Catches potted balls under a small pool table and keeps them until a child takes them out from below.
- It must hold four 25 mm balls.
- It hangs from the flat underside of the bed, against the inner face of a long apron. Take that face as y = 0 and the bed's underside as z = 0.
- Balls drop through a 38 mm hole centred at y = 22 mm, or through a 38 mm wide notch from y = 0 to 29 mm. One part serves both.
- Room: 22 mm to either side of the hole's centre line, 170 mm inward from the apron, and 52 mm down, where the apron ends.
- Balls must leave the drop point by themselves and must not roll out.
- 120,000 a year, for a dry room.

At 120,000 a year this is an injection moulding, in ABS with 2 mm walls and 1 degree of draft. It is a trough 34 mm wide and 108 mm long inside, so four balls (100 mm) lie in a row. The floor falls 3 degrees away from the apron and clears the drop point. The apron itself closes the high end, which saves a wall.

At the low end a 17 mm lip holds the last ball. Above the lip 31 mm stays open, enough for a 25 mm ball to be lifted out. A slot about 14.5 mm wide runs 34 mm back through floor and lip: a finger gets in from below, but the ball cannot fall through.

The outside is 50 mm deep, so it stays hidden behind the apron. A 43 mm wide flange gives the glue area under the bed and fits the 44 mm of room.

CAD program (FreeCAD, mm):

```python
"""Pocket."""

import FreeCAD as App
import Part
from FreeCAD import Vector
from math import radians, tan

WALL, DRAFT = 2, 1  # of the mouldings
POCKET_LENGTH, POCKET_WIDTH, POCKET_DEPTH, POCKET_FALL = 108, 34, 48, 3  # inside: a sloping trough for four balls
POCKET_FLANGE, POCKET_LIP, FINGER_SLOT = 43, 17, (16, 35)

X_AXIS = Vector(1, 0, 0)


def drafted(width, length, high, start=0):
    """A hollow as a mould's steel forms it: a rectangle at z = 0, from y = start, that tapers toward z = high."""
    inset = abs(high) * tan(radians(DRAFT))
    # The wedge tapers along its own y, which is then turned to point down
    wedge = Part.makeWedge(
        -width / 2, 0, start, start + inset, -width / 2 + inset,
        width / 2, -high, start + length, start + length - inset, width / 2 - inset,
    )
    return wedge.rotated(Vector(0, 0, 0), X_AXIS, -90)


def pocket_body(wall=WALL, start=0):
    """The pocket's outside as one block, from y = start; with no wall, the room in it."""
    below = Part.makeBox(
        4 * POCKET_LENGTH, 4 * POCKET_LENGTH, 2 * POCKET_DEPTH,
        Vector(-2 * POCKET_LENGTH, -2 * POCKET_LENGTH, -2 * POCKET_DEPTH),
    )
    below = below.rotated(Vector(0, 0, 0), X_AXIS, -POCKET_FALL)
    below = below.translated(Vector(0, POCKET_LENGTH, -POCKET_DEPTH - wall))
    block = drafted(POCKET_WIDTH + 2 * wall, POCKET_LENGTH + wall - start, -2 * POCKET_DEPTH, start).cut(below)
    floor = min(block.Faces, key=lambda face: face.CenterOfMass.z)
    sides = [edge for edge in floor.Edges if abs(edge.CenterOfMass.x) > POCKET_WIDTH / 4]
    return block.makeFillet(2 + wall, sides)


# Hangs under the bed and runs in from the long apron. Balls roll to its low end, where a finger through the slot lifts them out over the lip
pocket = (
    pocket_body()
    .fuse(drafted(POCKET_FLANGE, POCKET_LENGTH, -WALL))
    .cut(pocket_body(0, -WALL))
    .cut(drafted(POCKET_WIDTH, 4 * WALL, POCKET_LIP - POCKET_DEPTH, POCKET_LENGTH - 2 * WALL))
    .cut(drafted(FINGER_SLOT[0], 2 * FINGER_SLOT[1], -POCKET_DEPTH - 2 * WALL, POCKET_LENGTH - FINGER_SLOT[1]))
    .removeSplitter()
)

result = pocket
Part.show(result)
```
